This part lies across the horse's tongue in a driving bit and carries a swivelling lever at each end. The datum is midway between the two upright pivot axes, which stand 65.1 mm to either side.

Each lever turns on an 8 mm journal. Above it a 60° cone widens to 9.2 mm at 7.65 mm above the datum. Below, an R1.5 root runs into a shank 7.65 mm under the datum. The lever is solid, so its journal must enter sideways. A filler then closes the outer end: 10.8 mm wide, its inner end R5.4, centred 3.7 mm outboard of the axis.

A ring of 4.2 mm section and 25 mm mean radius, centred on the axis 2.5 mm below the datum, turns with each lever and needs 50° either way from square.

A hard check pulls back 450 N at each axis against a tongue 30 to 50 mm wide. Stay under 14 mm thick there. It is chewed and wet; no lead. 1,500 a year.

The tongue is the support, so the middle bends most: 450 × (65.1 − 12.5) / 170 = 140 MPa in a 12 mm round bar on a wide tongue, and 153 MPa on a narrow one. Cast phosphor bronze yields at about 150 MPa, so a 12 mm bar would be 3 MPa over on a narrow tongue, and a hard check could leave it bent. The bar is therefore 13 mm: that brings 120 MPa there, stays under 14 mm and costs the ring about 1° each way.

The bar bows 8 mm to give the tongue room. Its 10° end slopes leave the ring 60° one way and 80° the other.

Each end swells into a 19 mm ball with flats 14.5 mm apart, bored 8.2 mm. Both mouths are countersunk 60° to 9.2 mm, to seat the cone and clear the lower root. An 11 mm fork opens outward, so an arm takes the backward pull and the braze doesn't. Its round seat meets the bore at the widest point and leaves 0.1 mm round the filler for braze.

It is investment cast, fed through pads on the heavy heads. The pads are milled off, then the bores are drilled and the forks milled.

CAD program (CadQuery, mm):

```python
"""Mouthpiece: x runs along the bar and y up the pivots, from the brief's datum."""

import math
import cadquery as cq

MOUTH, BAR_D = 120.7, 13
BAR_SLOPE, BAR_STRAIGHT = 10, 26  # the mullen bow: slope and length of its straight ends
HEAD_D, HEAD_H, HEAD_BLEND, HEAD_EDGE = 19, 14.5, 40, 3.3
BORE_D = 8.2
FORK_W = 11
SINK_D, SINK_ANGLE = 9.2, 60  # both mouths of a bore clear the journal's roots, and the post's cone seats in the upper one
FORK_X = math.sqrt(FORK_W ** 2 - BORE_D ** 2) / 2  # centre of the plug's round seat, which meets the bore at its widest
POST_D = 9.5  # the lever's post, above its cone
PIVOT_X = (MOUTH + POST_D) / 2


def mouthpiece_body():
    ball, bar = HEAD_D / 2, BAR_D / 2
    flare_x = -math.sqrt((ball + HEAD_BLEND) ** 2 - (bar + HEAD_BLEND) ** 2)
    scale = ball / (ball + HEAD_BLEND)
    meet = (flare_x * scale, (bar + HEAD_BLEND) * scale)
    slope = math.radians(BAR_SLOPE)
    along = (math.cos(slope), 0, math.sin(slope))
    end = cq.Plane(origin=(PIVOT_X, 0, 0), xDir=along, normal=(-math.sin(slope), 0, math.cos(slope)))
    joint = end.toWorldCoords((-BAR_STRAIGHT, 0))
    bow_radius = joint.x / math.sin(slope)

    head = (
        cq.Workplane(end)
        .moveTo(ball, 0)
        .lineTo(-BAR_STRAIGHT, 0)
        .lineTo(-BAR_STRAIGHT, bar)
        .lineTo(flare_x, bar)
        .tangentArcPoint(meet, relative=False)
        .threePointArc((0, ball), (ball, 0))
        .close()
        .revolve(360, (0, 0), (1, 0))
        .intersect(cq.Workplane().box(2 * MOUTH, HEAD_H, 2 * HEAD_D))
        .faces("|Y")
        .edges()
        .fillet(HEAD_EDGE)
    )
    bow = (
        cq.Workplane(cq.Plane(origin=joint, xDir=(0, 1, 0), normal=along))
        .circle(bar)
        .revolve(2 * BAR_SLOPE, (0, bow_radius), (1, bow_radius))
    )
    return bow.union(head).union(head.mirror("YZ"))


def fork_mouth(gap=0):
    """What the plug fills in the right head, less the gap for the braze."""
    width = FORK_W - 2 * gap
    return (
        cq.Workplane("XZ")
        .center(PIVOT_X + FORK_X + HEAD_D / 2, 0)
        .slot2D(HEAD_D + width, width)
        .extrude(HEAD_H, both=True)
    )


def bored_body():
    return (
        mouthpiece_body()
        .copyWorkplane(cq.Workplane("XZ", origin=(0, -HEAD_H / 2, 0)))
        .pushPoints([(PIVOT_X, 0), (-PIVOT_X, 0)])
        .cskHole(BORE_D, SINK_D, SINK_ANGLE)
        .copyWorkplane(cq.Workplane("ZX", origin=(0, HEAD_H / 2, 0)))
        .pushPoints([(0, PIVOT_X), (0, -PIVOT_X)])
        .cskHole(BORE_D, SINK_D, SINK_ANGLE)
    )


result = bored_body().cut(fork_mouth()).cut(fork_mouth().mirror("YZ"))
```
